To go astern, a waterjet boat lowers a bucket behind its nozzle. A flat splitter on the centre plane, 4.76 mm thick, halves the 126 mm jet. You design the curved wall that turns the starboard half forward and 30 to 50 degrees down, without a step where the water enters.

Datum: the bucket's pivot, on the jet's axis. At the height of that axis the nozzle's end sweeps to 303 mm aft of it. Nothing may reach further than 460 mm aft, or 250 mm from the centre plane. The duct's plane of turning leans 35 degrees outboard about the jet's axis, so that the water clears the hull. A flat cheek closes the outer side, square to the duct's axis and 150 mm along it. The bucket's arm is welded to that cheek.

The water pushes with 2.3 kN at rest and 3.6 kN in a crash stop. Aluminium neighbours, salt water, twelve a year.

A plain cylinder turns the water smoothly and can be rolled from one laser-cut plate, so no die is needed.

The inside radius is 130 mm, about an axis 300 mm aft of the pivot and 68 mm off the jet's axis. The upper lip runs parallel to the jet. Where the mitre cuts it, it stands about 80 mm above the jet's axis, outside the jet's radius of 63 mm, so the water meets no step. The wall covers 140 degrees. It lets the water out forward and, in the leaning plane, 40 degrees down, so cos 40° = 77 % of the push is left for going astern.

The inboard edge is mitred to the splitter over about the first 87 degrees; below that, where the splitter ends, it is cut square. The outer edge ends square at the cheek.

I use 12.7 mm 5052-H32. The duct is open on one side, and it hands its load to the arm by twisting. In an open shape that stress falls with the square of the thickness. The welds remain the place to watch on trials. The aft reach is 300 + 142.7 = 443 mm, inside the limit.

The model, in FreeCAD:

```python
"""Bucket scoop. Rolled, and mitred to the splitter. Its upper lip runs parallel to the jet, about 20 mm outside it.

The origin is not the pivot but the point of the duct's axis that lies nearest to the jet's axis. With the bucket lowered,
x runs forward, y up and inboard, and z along the duct's axis, outboard and up.
"""

import math
import FreeCAD as App
import Part
from FreeCAD import Vector

BOTTOM_T = 4.76
BLOCK_T = 12.7
WELD_GAP = 0.08
SCOOP_AT = (-300, 68)  # a duct's axis: astern of the pivot, and off the jet's axis
SCOOP_ROLL = 35  # each duct leans outboard about the jet's axis
SCOOP_SPAN = (-40, 150)
SCOOP_R = 130
SCOOP_ARC = (90, 230)
SCOOP_T = BLOCK_T  # of the ducts and their cheeks

radius, (start, end) = SCOOP_R + SCOOP_T, SCOOP_ARC
roll = math.radians(SCOOP_ROLL)
height = SCOOP_SPAN[1] - SCOOP_SPAN[0]
base = Vector(0, 0, SCOOP_SPAN[0])

plate = Part.makeCylinder(radius, height, base, Vector(0, 0, 1), end - start)
plate.rotate(Vector(0, 0, 0), Vector(0, 0, 1), start)
plate = plate.cut(Part.makeCylinder(SCOOP_R, height, base))

# The mitre is flat along the back of the plate, and square to the back through its thickness
mitre_z = (BOTTOM_T / 2 + WELD_GAP) / math.cos(roll) - SCOOP_AT[1] * math.tan(roll)
rise = radius * math.tan(roll)


def mitre_edge(r):
    """The mitre's line at radius r, from 10 degrees before +y to 10 degrees past -x."""
    ellipse = Part.Ellipse(Vector(0, r, mitre_z + rise), Vector(-r, 0, mitre_z), Vector(0, 0, mitre_z))
    return Part.ArcOfEllipse(ellipse, math.radians(-10), math.radians(100)).toShape()


mitre = Part.makeRuledSurface(mitre_edge(SCOOP_R - 10), mitre_edge(radius + 10))
plate = plate.cut(mitre.extrude(Vector(0, 0, -200)))

result = plate.Solids[0]
Part.show(result)
```
